- Turns a rod's push and pull into the swing of a wiper spindle.
- Spindle: has a hard knurled foot 11.1 mm across below a 15 mm collar. The foot is pressed into the lever and its end riveted over to a head 13.5 mm across. The lever must sit square against the collar and never slip.
- Ball stud: its 8 mm shank, also riveted into the lever, stands parallel to the spindle, 70 mm away. The ball's centre is 8 mm off the lever's face, on the side away from the collar.
- Worst load: 1500 N at the ball, at about 50° to the lever, when snow blocks the arm near the end of its swing. It must wipe on afterwards.
- Wet and salty place under the cowl.
- 20,000 a year, at low cost.

Two parallel holes 70 mm apart need no more than a flat plate, and at this volume a stamped one is cheapest: 4 mm S355, zinc plated.

The 11 mm hole is reamed for the 11.1 mm knurl, which cuts into it as it is pressed in and swells there as the foot is riveted. Pressed in alone, it would bite only 0.05 mm deep, too little for the 80 N m of the blocked arm. I have no figure for what the swelling adds, so riveted levers have to be twisted to 80 N m on their spindles to see that none slips. The plate is 21 mm wide there, which leaves 5 mm beside the hole. It narrows to about 18 mm at the stud, with again 5 mm round the 8 mm hole. The corners are rounded.

The blocked arm takes it past its limit at one edge. Near the collar, the crosswise pull gives 1149 N × 59.5 mm / 294 mm³ = 233 MPa. The lengthwise pull acts 10 mm off the plate's middle and adds 964 × 10 / 56 = 172 MPa. With 11 MPa of direct pull that is about 415 MPa, where S355 yields at 355. The edge yields locally and the ball may set by about 0.1 mm. I accept this for a rare event, but it has to be tested.

The part in FreeCAD (millimetres):

```python
"""Driver lever."""

import math

import FreeCAD as App
import Part
from FreeCAD import Vector

LEVER = 70
FOOT_HOLE = 11
PLATE_T = 4
PLATE_W = 21
LEVER_TIP_R = 9
SHANK_D = 8

half, end = PLATE_W / 2, LEVER + LEVER_TIP_R

# corner points with their fillet radii
corners = [
    (Vector(-half, -half, 0), 2),
    (Vector(half, -half, 0), 20),
    (Vector(end, -LEVER_TIP_R, 0), 8.5),
    (Vector(end, LEVER_TIP_R, 0), 8.5),
    (Vector(half, half, 0), 20),
    (Vector(-half, half, 0), 2),
]

arcs = []
for i, (corner, radius) in enumerate(corners):
    to_prev = (corners[i - 1][0] - corner).normalize()
    to_next = (corners[(i + 1) % len(corners)][0] - corner).normalize()
    bisector = (to_prev + to_next).normalize()
    angle = to_prev.getAngle(to_next) / 2
    setback = radius / math.tan(angle)
    arcs.append((
        corner + to_prev * setback,
        corner + bisector * (radius / math.sin(angle) - radius),
        corner + to_next * setback,
    ))

edges = []
for i, (first, middle, last) in enumerate(arcs):
    edges.append(Part.LineSegment(arcs[i - 1][2], first).toShape())
    edges.append(Part.Arc(first, middle, last).toShape())
outline = Part.Face(Part.Wire(edges))

lever = outline.extrude(Vector(0, 0, PLATE_T))
lever = lever.cut(Part.makeCylinder(FOOT_HOLE / 2, PLATE_T))
lever = lever.cut(Part.makeCylinder(SHANK_D / 2, PLATE_T, Vector(LEVER, 0, 0)))

result = lever
Part.show(result)
```
